Between a motor hub and the cam of a small strain wave gear, one floating piece must pass torque while the two axes stand up to 0.15 mm apart. Both neighbours are steel. Heights count from the hub's foot, on which the piece lies.

- Hub foot: 30 mm across, 1.6 mm thick, below the datum, with two flats 16.98 mm apart that face along x. The hub's 15 mm body passes up through the piece.
- Cam: flat face at 2.0 mm. Two tongues along x, 4.98 mm wide, reach 1.1 mm down from it and span 28 mm.
- Surroundings: a cup with a 33.9 mm bore.
- Peak torque 0.51 N·m, 3,500 r/min on average, in grease.
- Play in each slide 0.02 mm, since it adds to the gear's backlash. The tongues and the foot's flats are ground to suit each piece, within 0.005 mm; their widths above are nominal.
- Quantity: 3,000 a year.

It slides on steel at every turn, so it is phosphor bronze: a turned ring with a milled slot and jaws.

The slot along x is 5 mm wide for the cam's tongues. The jaws below are 17 mm apart and grip the foot's flats, so the ring can slide along y. Two slides at right angles let the cam settle anywhere. Each has 0.02 mm of play.

The ring is 30 mm across, as wide as the foot, because the longer the guide, the smaller the angle that play allows. At the peak torque each slide feels only about 20 N.

The web is 2 mm thick and the slot 1.3 mm deep, so the tongues clear its floor by 0.2 mm. The 1.5 mm jaws stand right under the slot's ends and bring the metal there to 2.2 mm. A 15.8 mm bore leaves 0.4 mm round the hub. Chamfers of 0.25 mm lead the mating parts in.

The model, in FreeCAD:

```python
"""Oldham slider. A slot along x for the cam's tongues, and jaws along y for the hub's foot; z = 0 bears on that foot."""

import FreeCAD as App
import Part
from FreeCAD import Vector

EDGE = 0.3  # lead-in chamfer
HUB_FOOT_D = 30
HUB_FLATS = 17
SLIDER_D = HUB_FOOT_D
SLIDER_BORE = 15.8  # floats clear of the hub
SLIDER_WEB = 2
JAW_H = 1.5
FORK_EDGE = 0.25  # lead-in of slot and jaws
TONGUE_W = 5
SLOT_DEPTH = 1.3


def polygon_face(points):
    return Part.Face(Part.makePolygon(points + points[:1]))


def slider_section():
    bore_r = SLIDER_BORE / 2
    r = SLIDER_D / 2
    return polygon_face([
        Vector(bore_r, 0, -JAW_H),
        Vector(bore_r, 0, SLIDER_WEB - EDGE),
        Vector(bore_r + EDGE, 0, SLIDER_WEB),
        Vector(r - EDGE, 0, SLIDER_WEB),
        Vector(r, 0, SLIDER_WEB - EDGE),
        Vector(r, 0, -JAW_H + EDGE),
        Vector(r - EDGE, 0, -JAW_H),
    ])


slider = slider_section().revolve(Vector(0, 0, 0), Vector(0, 0, 1), 360)

# Slot and jaws, with their lead-ins
y = TONGUE_W / 2
slot = polygon_face([
    Vector(-SLIDER_D, -y, SLIDER_WEB - SLOT_DEPTH),
    Vector(-SLIDER_D, y, SLIDER_WEB - SLOT_DEPTH),
    Vector(-SLIDER_D, y, SLIDER_WEB - FORK_EDGE),
    Vector(-SLIDER_D, y + FORK_EDGE, SLIDER_WEB),
    Vector(-SLIDER_D, -y - FORK_EDGE, SLIDER_WEB),
    Vector(-SLIDER_D, -y, SLIDER_WEB - FORK_EDGE),
]).extrude(Vector(2 * SLIDER_D, 0, 0))

x = HUB_FLATS / 2
jaws = polygon_face([
    Vector(-x, -SLIDER_D, 0),
    Vector(x, -SLIDER_D, 0),
    Vector(x, -SLIDER_D, -JAW_H + FORK_EDGE),
    Vector(x + FORK_EDGE, -SLIDER_D, -JAW_H),
    Vector(-x - FORK_EDGE, -SLIDER_D, -JAW_H),
    Vector(-x, -SLIDER_D, -JAW_H + FORK_EDGE),
]).extrude(Vector(0, 2 * SLIDER_D, 0))

result = slider.cut(slot).cut(jaws).removeSplitter()
Part.show(result)
```
